- Job: the pin on which a quadcopter's arm or leg folds.
- The hinged nylon piece is 21.0 mm long on the axis and has a 5.0 mm hole through it.
- A 2 mm laminate plate lies against each end of that piece, with a 3.2 mm hole on the axis. The plates are reached only from outside.
- The hinge must have no play along its axis, yet still turn by hand through 45° or 72°.
- Worst load: 270 N across the pin when a leg lands hard, most of it at one end.
- The first end is fastened while the other is still open, and the pin must not spin meanwhile. It must also come apart for repair.
- Outdoors, dry.
- 600 a year.

The pin is 4.8 mm in diameter, which turns freely in the 5.0 mm hole. I make it 20.7 mm long, 0.3 mm shorter than the hinged piece. M3 screws at both ends then draw the plates onto the nylon and remove the axial play, with some drag.

The thread leaves a wall of only 0.9 mm, so I choose 7075-T6. Even with the whole load at one end, the ring round the thread sees 270 N / 11 mm² = 25 MPa in shear. Bending asks more: spread along the 21 mm between the plates, the load makes 270 N × 21 mm / 8 = 710 N mm, which on the ring's 9.2 mm³ is 77 MPa. 7075-T6 yields near 500 MPa, so both are low.

It is turned from bar and tapped 7.5 mm deep at each end. An 8 mm screw through a 2 mm plate enters 6 mm and does not bottom. Between the threads I broach a hexagon for a 2 mm key. The key holds the post from the open end while the first screw is tightened, or when the last one comes out. A 0.3 mm chamfer leads the post into its hole.

The part in OpenSCAD (millimetres):

```openscad
// Pivot post.

$fn = 96;
eps = 0.01;

PLATE_GAP = 21;
PIVOT_D = 4.8;
PIVOT_PINCH = 0.3;  // a pivot post is this much short, so that its screws draw the plates onto the hinge: no play, and a drag
POST_THREAD = 7.5;
POST_CORE = 9;
POST_KEY = 2;  // a hexagon in the middle of each post holds it on a 2 mm key while the first screw goes in or the last comes out
POST_PILOT = 2.05;
TAP_DRILL = 2.5;  // M3

length = PLATE_GAP - PIVOT_PINCH;

// Half a section, from (radius, height) corners.
outside = [[PIVOT_D / 2 - 0.3, 0], [PIVOT_D / 2, 0.3]];

core = TAP_DRILL / 2;
inside = [
    [1.5, 0],
    [1.5, POST_THREAD],
    [core, POST_THREAD],
    [core, POST_CORE - 0.7],
    [POST_PILOT / 2, POST_CORE - 0.55]
];

function reversed(points) = [for (i = [len(points) - 1 : -1 : 0]) points[i]];
function whole(half) = concat(half, [for (p = reversed(half)) [p[0], length - p[1]]]);

difference() {
    rotate_extrude()
        polygon(concat(whole(outside), reversed(whole(inside))));

    translate([0, 0, -eps])
        cylinder(r = POST_KEY / 2 / cos(30), h = length + 2 * eps, $fn = 6);
}
```
